Six louvres and a control fascia span the front of a chiller between two uprights. This is the left one. In mm: x from the middle (left negative), y back from the front, z up.

- The steel slats end at x = -119 and are 1.2 thick, leaning back 30° from vertical. Each has an end tab, 12 long and projecting 1.2, centred on its outer face at y = 17.5, z = 89.9; the next six follow every 50.5. The fascia has another, upright, at y = 31.5, z = 440.
- Floor: z = 43.1, flat out to x = -134.7, M4 screw from below at (-124, 58).
- Side panel: flange resting at z = 458.8, M4 screw from above at (-128, 58). Its front column reaches back to y = 10.5.
- Shelf: face at y = 46.2, M4 thread at x = -128, z = 281.
- Lid: a 1.2 thick ledge at z = 461, open from y = 5.3 to 21.7. Hold it down, but release it when slid 5.4 back.
- Earth: the metal front is earthed through an M4 stud, pressed into a 4 mm hole in the upright at x = -128, z = 360, its thread pointing back.
- Lifting the front pulls up with 81 N through the fascia.
- 1,500 a year.

The upright has to locate seven slats for welding, join floor, shelf and side panel, catch the lid and carry the earth stud.

Laser-cut and bent DC01 steel, 1.21 mm, does this in one piece with three bends; it is powder coated after welding. A web at y = 45 lies flat against the shelf. A cheek is bent forward from it to y = 11, with its face at x = -119 against the slats' ends. The 81 N pull acts in the plane of this cheek, so it does not bend the cheek sideways.

Slots of 12.4 × 1.6 mm take the tabs with 0.2 mm of play all round and set each slat's height and angle without a fixture for each.

The cheek's top grows into a hook with a 10 mm stem. Its nose reaches 5 mm further back and leaves 0.7 mm above the lid's ledge, which it overlaps by 4.3 mm.

Top and foot are bent back as flanges, with 5.4 mm holes for pressed-in M4 nuts. The rail ends at x = -134.5, just short of the floor's bend.

The earth stud is pressed into the web after coating. Its hole, and a 10 mm circle round it at the back, must be masked from the powder, so that the stud and the toothed washer under the lead's tab meet bare steel.

The part in CadQuery (millimetres):

```python
"""Left rail."""

from math import cos, radians, sin
import cadquery as cq

T, BASE_T = 1.21, 1.9  # 18 and 14 gauge
BOTTOM = 40
SIDE_TOP, LID_BOTTOM = 460, 461
GRIP_TOP = 479
HOOK_Y, HOOK_STEM, HOOK_NOSE, HOOK_TOP, HOOK_PLAY = 11, 10, 5, GRIP_TOP, 0.7  # the rails hook the lid's front
BASE_Z = BOTTOM + T
FLOOR = BASE_Z + BASE_T
SHELF_Z = 270
FRONT_X = -119
RAIL_Y, RAIL_X, RAIL_FOOT, CHEEK_Y, CHEEK_Z = 45, -134.5, 22, 11, 54
LOUVRES = 6
LOUVRE_Z = 41
LOUVRE_PITCH = 50.5
LIP = 19.5
LIP_Y = 0.5
LEAN = 30
FASCIA_SLOPE = 62
TAB_S, TAB, TAB_PLAY, FASCIA_TAB_Z = 34, 12, 0.2, 440  # tabs locate the slats in the rails
KNEE_Y = LIP_Y + FASCIA_SLOPE * sin(radians(LEAN))
EARTH_X, EARTH_Z, EARTH_HOLE = -128, 360, 4
FIX_X = -128
TOP_FIX_Y = 58
CLINCH = 5.4
CLEAR = 4.5
RAIL_FIX_X = -124  # the heads clear the sides' flanges


def block(xs, ys, zs):
    size = [max(span) - min(span) for span in (xs, ys, zs)]
    return cq.Workplane("XY", origin=(min(xs), min(ys), min(zs))).box(*size, centered=False)


tab_top = SIDE_TOP - T
foot_y = RAIL_Y + T + RAIL_FOOT
cheek = (FRONT_X - T, FRONT_X)

# Channel with the top and bottom flanges
span = (RAIL_X, FRONT_X - 2 * T)
channel = (
    block(span, (RAIL_Y, foot_y), (FLOOR, tab_top))
    .edges("|X and <Y").fillet(2 * T)
    .cut(block(span, (RAIL_Y + T, foot_y + T), (FLOOR + T, tab_top - T)).edges("|X and <Y").fillet(T))
)

# Angle that joins the channel's web to the cheek
span = (CHEEK_Z, tab_top - 3 * T)
angle = (
    block((RAIL_X, FRONT_X), (CHEEK_Y, RAIL_Y + T), span)
    .edges("|Z and >X and >Y").fillet(2 * T)
    .cut(block((RAIL_X - T, FRONT_X - T), (CHEEK_Y - T, RAIL_Y), span).edges("|Z and >X and >Y").fillet(T))
)

# Cheek with the lid's hook
hooked_cheek = (
    cq.Workplane("YZ", origin=(FRONT_X - T, 0, 0))
    .polyline([
        (CHEEK_Y, CHEEK_Z),
        (RAIL_Y - T, CHEEK_Z),
        (RAIL_Y - T, LID_BOTTOM),
        (HOOK_Y + HOOK_STEM, LID_BOTTOM),
        (HOOK_Y + HOOK_STEM, LID_BOTTOM + T + HOOK_PLAY),
        (HOOK_Y + HOOK_STEM + HOOK_NOSE, LID_BOTTOM + T + HOOK_PLAY),
        (HOOK_Y + HOOK_STEM + HOOK_NOSE, HOOK_TOP),
        (HOOK_Y, HOOK_TOP),
    ])
    .close()
    .extrude(T)
)

foot = block((RAIL_FIX_X + 8, RAIL_X), (TOP_FIX_Y - 8, foot_y), (FLOOR, FLOOR + T))
rail = channel.union(angle).union(hooked_cheek).union(foot)

# Slots for the slats' tabs
for k in range(LOUVRES + 1):
    slope = cq.Plane(
        origin=(sum(cheek) / 2, LIP_Y, LIP + LOUVRE_Z + k * LOUVRE_PITCH),
        xDir=(1, 0, 0),
        normal=(0, -cos(radians(LEAN)), sin(radians(LEAN))),
    )
    rail = rail.cut(
        cq.Workplane(slope)
        .workplane(offset=TAB_PLAY)
        .center(0, TAB_S)
        .rect(2 * T, TAB + 2 * TAB_PLAY)
        .extrude(-T - 2 * TAB_PLAY)
    )
rail = rail.cut(block(
    (FRONT_X - 2 * T, FRONT_X + T),
    (KNEE_Y - TAB_PLAY, KNEE_Y + T + TAB_PLAY),
    (FASCIA_TAB_Z - TAB / 2 - TAB_PLAY, FASCIA_TAB_Z + TAB / 2 + TAB_PLAY),
))

# Fixing holes: foot, side top, shelf and earth
for plane, point, d in (
    ("XY", (RAIL_FIX_X, TOP_FIX_Y, FLOOR), CLINCH),
    ("XY", (FIX_X, TOP_FIX_Y, tab_top), CLINCH),
    ("XZ", (FIX_X, RAIL_Y + T, SHELF_Z + 11), CLEAR),
    ("XZ", (EARTH_X, RAIL_Y + T, EARTH_Z), EARTH_HOLE),
):
    rail = rail.cut(cq.Workplane(plane, origin=point).circle(d / 2).extrude(2 * T, both=True))

result = rail
```
